Your part cools a 15 W plug-in module through the roof of its cage. The host blows air along the cage, front to rear, at about 3 m/s. All heights are from the roof's top face, distances from the cage's mouth, in mm.

- Roof: 0.25 thick, with a window 18.3 wide and 56 long, corners R0.5, centred at 40.
- Module: flat top at −0.55 when it lies on the port's floor, up to −0.25 when it touches the roof. It slides in from the front and must be touched firmly, yet pass.
- Clip: two straps, 2.3 wide, cross the cage at 24.0 and 54.4 and press down on a face at 1.5. Two guides at its middle stand 20.48 apart.
- With no module, the part rests on the roof.

Stay under 15 high and 25 g, for −40 to +85 °C. We build 200,000 a year.

The module's top varies by 0.3, so the sink has to float: its rim rests on the roof, and a boss reaches through the window to the module.

The boss is 18.0 × 55.5 and 0.85 deep, so a module on the floor lifts the sink by 0.3 and carries its weight and the straps' force. The front bevel, 30° and 0.7 high, begins above the roof's underside, so the nose cannot catch. The rear end is square for its upper 0.65 and bears on the window's edge when a module on the floor drags the sink inward.

Thirteen fins, 0.5 thick and 9.8 high at 1.64 pitch, run with the air. They make the sink 20.18 wide, 0.15 clear of each guide. Two cross slots of 2.5 let the straps down to the base.

Aluminium 6063-T6 gives 7.3 cm³ × 2.7 = 20 g; copper would weigh 65 g. Boss and slots are milled in bar and the fins skived, for which the base is 1.5 thick.  Cooling is to be tested.

The part in CadQuery (millimetres):

```python
"""Heat sink. The rim that lies on the roof is at z = 0."""

from math import radians, tan
import cadquery as cq

T = 0.25
PORT_H = 13.3
MODULE_H = 13
PLAY = 0.15  # at each side of the boss in the roof's window, and the clip's own each way along the cage
WINDOW_Y, WINDOW_L, WINDOW_W, WINDOW_R = 40, 56, 18.3, 0.5
CLIP_Y = 39.2
SINK_Y, SINK_L = 10.5, 72
SINK_BASE = 1.5
FINS, FIN_T, FIN_H, FIN_PITCH = 13, 0.5, 9.8, 1.64
SINK_W = (FINS - 1) * FIN_PITCH + FIN_T
STRAP_W, SLOT_W, SLOT_Y = 2.3, 2.5, (CLIP_Y - 15.2, CLIP_Y + 15.2)
LIFT = 0.3  # with a module on the floor
END_PLAY = PLAY + (SLOT_W - STRAP_W) / 2  # as far as the clip lets the sink slide, so that it always reseats
BOSS_L, BOSS_W, BOSS_H = WINDOW_L - 2 * END_PLAY, WINDOW_W - 2 * PLAY, T + PORT_H - MODULE_H + LIFT
BEVEL_H = {-1: 0.7, 1: 0.2}  # lead-ins; the front one begins inside the roof, the rear end stays square to the window's edge
BEVEL_ANGLE = 30

sink = (
    cq.Workplane("XY", origin=(0, SINK_Y + SINK_L / 2, 0))
    .rect(SINK_W, SINK_L)
    .extrude(SINK_BASE)
)
fins = (
    cq.Workplane("XY", origin=(0, SINK_Y + SINK_L / 2, 0))
    .rarray(FIN_PITCH, 1, FINS, 1)
    .rect(FIN_T, SINK_L)
    .extrude(SINK_BASE + FIN_H)
)
slots = (  # slots for the straps
    cq.Workplane("XY", origin=(0, 0, SINK_BASE))
    .pushPoints([(0, y) for y in SLOT_Y])
    .rect(SINK_W, SLOT_W)
    .extrude(FIN_H)
)
sink = sink.union(fins).cut(slots)

boss = (  # boss that rides on the module
    cq.Workplane("XY", origin=(0, WINDOW_Y, 0))
    .rect(BOSS_W, BOSS_L)
    .extrude(-BOSS_H)
    .edges("|Z")
    .fillet(WINDOW_R)
)
for s, high in BEVEL_H.items():  # its lead-ins
    bevel = (
        cq.Workplane("YZ", origin=(0, WINDOW_Y, -BOSS_H))
        .polyline([
            (s * BOSS_L / 2, 0),
            (s * BOSS_L / 2, high),
            (s * (BOSS_L / 2 - high / tan(radians(BEVEL_ANGLE))), 0),
        ])
        .close()
        .extrude(BOSS_W, both=True)
    )
    boss = boss.cut(bevel)

result = sink.union(boss)
```
